- Removable cover for 24 closed sample tubes on a heated, orbiting block; the tubes must stay visible.
- Datum: seating ledge z = 0, centre of the tubes x = y = 0, rear +y; mm.
- The ledge surrounds a step. Half outline: (0, −53.5), (70, −53.5), (70, 57), (32, 61), (20, 44), (0, 44), mirrored; corner radii 11, 11, 5, 9.
- Outside this outline stand the ledge by 3.5, the step by 1.4 (0.9 at z = 12) and six guide ribs by 1.7 (1.2 at z = 11).
- Four level beads, 9 long, radius 1.4, have axes 0.9 outside it at z = 5.5: front x = ±49, sides y = 35.
- A finger needs the rear notch open.
- Tube caps reach z = 22.4; ceiling z = 56.
- Orbit radius 1.5 at 3,000 rpm: 314² × 0.0015 = 148 m/s².
- Fitted and lifted by gloved hands, without tools.
- Block at up to 105 °C; wiped with soap or 70% ethanol.
- 2,000 a year.

Users watch the tubes, so the lid is injection moulded in clear polycarbonate, which also stands the 105 °C below it. It follows the step's outline, notch included: the rim rests on the ledge all round and the finger's way stays free. The top clears the caps by 7 mm.

At 3,000 rpm its 48 cm³ × 1.2 g/cm³ = 0.06 kg pulls sideways with 0.06 × 148 = 9 N, about 11 mm above the guide ribs. That tips it with 0.1 N m, against 0.6 N × 57 mm = 0.03 N m from its weight at the front edge. So it snaps on: the 1.5 mm walls spring out about 0.5 mm, and four windows drop over the beads. There the walls spring back, so hardly any stress remains in them for ethanol to turn into cracks.

Two side tabs, 44 mm long and standing out 8 mm, give gloved fingers a hold. Below them the wall leans outward as it rises, so the lower mould half forms their undersides. Slides form the windows.

The model, in build123d:

```python
"""Lid. The seating ledge, z = 0 in the brief, is at z = 154 here; x and y are the same."""

import math
from build123d import *

BLOCK_W, BLOCK_FRONT, BLOCK_REAR, BLOCK_R = 140, -53.5, 57, 11
NOTCH_MOUTH, NOTCH_FLOOR = (32, 61), (20, 44)
LEDGE_Z = 154
LID_Z = 185
LEDGE_OUT = 3.5
LID_WALL, LID_TAB, LID_TAB_Z = 1.5, (162, 44), 163
BEAD_L = 9
BEAD_R = 1.4
BEAD_Z = 159.5
BEAD_X = 49
BEAD_Y = 35


def frustum(low, high):
    return Solid.make_loft([low.outer_wire(), high.outer_wire()], ruled=True)


def rounded(size, r, at):
    with BuildSketch() as plan:
        RectangleRounded(*size, r)
    return Pos(at) * plan.face()


def peg(d, at, root, tip, draft=1):
    """An upright round boss, or a core pin, d across at its tip."""
    wide = d / 2 + abs(tip - root) * math.tan(math.radians(draft))
    return Solid.make_cone(wide, d / 2, abs(tip - root), Plane((*at, root), z_dir=(0, 0, tip - root)))


def rib(size, at, root, tip, draft=0.6, r=0.3):
    """An upright rib or pad with this size at its tip."""
    more = abs(tip - root) * math.tan(math.radians(draft))
    return frustum(rounded([s + 2 * more for s in size], r + more, (*at, root)), rounded(size, r, (*at, tip)))


def block_plan(grow, z):
    """The block's top seen from above, with the notch for the release button, grown all round."""
    half = [(BLOCK_W / 2, BLOCK_FRONT), (BLOCK_W / 2, BLOCK_REAR), NOTCH_MOUTH, NOTCH_FLOOR]
    with BuildSketch() as plan:
        Polygon(*half, *[(-x, y) for x, y in half[::-1]], align=None)
        for x, r in ((BLOCK_W / 2, BLOCK_R), (NOTCH_FLOOR[0], 9), (NOTCH_MOUTH[0], 5)):
            fillet([v for v in plan.vertices() if math.isclose(abs(v.X), x)][-4 if r == BLOCK_R else -2:], r)
        if grow:
            offset(amount=grow)
    return Pos(Z=z) * plan.face()


def block_band(grow_low, low, grow_high, high):
    return frustum(block_plan(grow_low, low), block_plan(grow_high, high))


SNAPS = [Pos(x, BLOCK_FRONT) for x in (-BEAD_X, BEAD_X)] + [Location((side * BLOCK_W / 2, BEAD_Y), (0, 0, 90 * side)) for side in (-1, 1)]


def lid_body(depth=0):
    with BuildPart() as body:
        add(block_band(LEDGE_OUT - depth, LEDGE_Z, 2 - depth, LID_Z - depth))
        fillet(body.edges().group_by(Axis.Z)[-1], 2.2 - depth)
    return body.part


def lid_windows(reach=5):
    return [place * Pos(-BEAD_L / 2 - 0.75, -reach, BEAD_Z - 1.15) * Solid.make_box(BEAD_L + 1.5, reach - 1, 2 * BEAD_R) for place in SNAPS]


with BuildPart() as lid:
    add(lid_body())
    add(rib(LID_TAB, (0, 0), LID_TAB_Z, LID_TAB_Z + LID_WALL, 3, 3))  # a finger tab on each side
    add(rib((BLOCK_W + 2 * LEDGE_OUT + 0.1, LID_TAB[1] + 1), (0, 0), LID_TAB_Z, LEDGE_Z))
    add([lid_body(LID_WALL), *lid_windows()], mode=Mode.SUBTRACT)
    add(peg(3, (0, 0), LID_Z - LID_WALL, LID_Z - LID_WALL - 0.6, 65))  # the lens under the gate

result = lid.part
```
